- Spreads the push of a backrest's gas spring across a stretcher, out to its side tubes.
- Datum: the spring's fixed pin, on the stretcher's middle line; x toward the feet, z up.
- Stretcher base: 3 mm aluminium sheet, underside at z 20. Its side tubes lie above the sheet, at y ±235.
- Two 8 mm aluminium anchor plates hold the pin, with their middles at y ±10. They bear against this part at x 16, reach under it at z -5 as far as x 62, and are welded to it.
- Load: up to 3.9 kN at the pin, toward plus x, rising 10°, when someone leans hard on the raised backrest's head end.
- Must be light and weldable to sheet and anchors. Wet use.
- 20 a year.

Nearly all the push is level, so the section lies flat. A sawn 6061-T6 tube, 50 x 25 x 3, has its 50 mm side along x.

Treat it as a beam on the side tubes, 470 mm apart. The level part, 3.84 kN, gives 451 N m on 5,020 mm³, or 90 MPa. The upward part, 0.69 kN, gives 81 N m on 3,200 mm³, or 25 MPa. Together that is 115 MPa, with no help counted from the sheet, which is welded along it and is very stiff in its own plane. That help matters, because welding softens the tube at the anchors.

On edge, the same tube would see about 157 MPa.

The length of 470 brings each end under the middle of a side tube, so the force gets there without crossing bare sheet. Square saw cuts are enough: there are no holes or mitres, and the anchors locate against the long face.

CAD program (build123d, mm):

```python
"""Bed spar. Carries the gas spring's force from the anchors out to the bed's tubes.

Drawn standing on one end: z runs across the stretcher, x toward the feet, and y points up.
The section's middle, here x 0 and y 0, lies 41 toward the feet from the spring's fixed pin and 7.5 above it.
"""

from build123d import *

TUBE_WALL = 3
SPAR_W, SPAR_H = 50, 25  # along the stretcher, and upright
BED_SPAR_L = 470
w = SPAR_W
h = SPAR_H
wall = TUBE_WALL
length = BED_SPAR_L
corner = 0

with BuildPart() as tube:
    with BuildSketch():
        for inset, mode in ((0, Mode.ADD), (wall, Mode.SUBTRACT)):
            if corner:
                RectangleRounded(w - 2 * inset, h - 2 * inset, corner - inset, mode=mode)
            else:
                Rectangle(w - 2 * inset, h - 2 * inset, mode=mode)
    extrude(amount=length)

result = tube.part
```
